- Crosses the palm of an exercise glove and keeps the glove's back down on the hand. It opens so that a stiff hand can be laid in.
- Datum: the thumb-side edge of the hand, at the height of the strap's inner face.
- Fixed end: the outside of the glove's back wrap at that edge. The wrap's rim lies 8.5 mm above the datum and slants 9° to the hand's length, drawing in toward the middle of the hand as it nears the wrist.
- Free end: laps a tongue 15 mm wide, which has a loop face outward and reaches from 32 to 85 mm across the palm. The lap is 50 mm.
- A hook tape 40 × 15 × 1 mm sits between strap and tongue.
- Load: about 5 N in exercise, 30 N when the wearer pulls it tight.
- Sweat and daily opening. 20,000 a year.

The 30 N pull sets the strength, and it is small: over 15 × 1.5 mm of laminate it makes 1.3 MPa. I take the glove's own fabric laminate, cut flat on a steel-rule die with its firm direction along the strap, so that it doesn't creep longer in use.

The width follows the tongue and the tape, 15 mm. From the tip the strap runs 82 mm to the hand's edge, turns up through 90° round a 2 mm radius, and goes on 10 mm past the wrap's rim to be sewn there. Flat, that is about 100 mm. The end beyond the fold is cut 9° askew, with the finger-side edge the longer one, so that it meets the slanting rim squarely while the strap runs straight across the palm. Cut square and sewn along the rim, the strap would swing its tip about 13 mm aside, which leaves 2 mm of its width on the tongue. Askew to the other side, fold and rim would lie 18° apart, and the tip would swing about 25 mm and run off the tongue.

The tip has 6.5 mm corners. The hook tape starts 7.5 mm behind it, which leaves a plain end for the fingers to pull.

The part in FreeCAD (millimetres):

```python
"""Palm strap. The origin is the middle of the free end, on the inner face: x runs to the thumb-side edge of the hand, at x = 81.9, y to the wrist and z away from the palm.
The heights and y places among the constants are the whole glove's."""

import math
import FreeCAD as App
import Part
from FreeCAD import Vector

BACK_T = 1.5
HEM_R = 2
RIM_Z = 65
STRAP_W = 15
STRAP_Z = 56.5
STRAP_LAP = (-20, 30)
STRAP_ROOT = (61.9, 9)
STRAP_SEWN = 10


def allowance(angle, radius, thickness=BACK_T):
    return math.radians(angle) * (radius + thickness / 2)


def strap(end, root, z):
    """From its round free end across the palm, and up onto the wrap: the strap outside it, the tongue inside"""
    y, slant = root
    corner, skew = allowance(90, HEM_R) / 2, math.copysign(slant, y)  # the rim draws in toward the wrist, so the finger-side edge is the longer one
    fold = App.Placement(Vector(abs(y - end) - HEM_R + corner, 0, 0), App.Rotation(Vector(0, 0, 1), skew))

    def at(along, side=0):
        return fold.multVec(Vector(along, side * STRAP_W / 2, 0))

    outline = [Vector(0, -STRAP_W / 2, 0), at(-corner - 1, -1), at(-corner, -1), at(-corner, 1), at(-corner - 1, 1), Vector(0, STRAP_W / 2, 0)]
    palm = Part.Face(Part.makePolygon(outline + outline[:1])).extrude(Vector(0, 0, BACK_T))
    ends = [e for e in palm.Edges if abs(e.CenterOfMass.x) < 0.001 and abs(e.Length - BACK_T) < 0.001]
    palm = palm.makeFillet(STRAP_W / 2 - 1, ends)

    # the bend's axis is the y axis of this place
    place = fold * App.Placement(Vector(-corner, 0, -HEM_R), App.Rotation())
    section = [
        Vector(0, -STRAP_W / 2, HEM_R),
        Vector(0, STRAP_W / 2, HEM_R),
        Vector(0, STRAP_W / 2, HEM_R + BACK_T),
        Vector(0, -STRAP_W / 2, HEM_R + BACK_T),
    ]
    bend = Part.Face(Part.makePolygon(section + section[:1])).revolve(Vector(0, 0, 0), Vector(0, 1, 0), 90)
    length = RIM_Z - z - HEM_R + STRAP_SEWN
    tongue = Part.makeBox(BACK_T, STRAP_W, length, Vector(HEM_R, -STRAP_W / 2, -length))

    return palm.fuse([s.transformed(place.toMatrix()) for s in (bend, tongue)]).removeSplitter()


result = strap(STRAP_LAP[0], STRAP_ROOT, STRAP_Z)
Part.show(result)
```
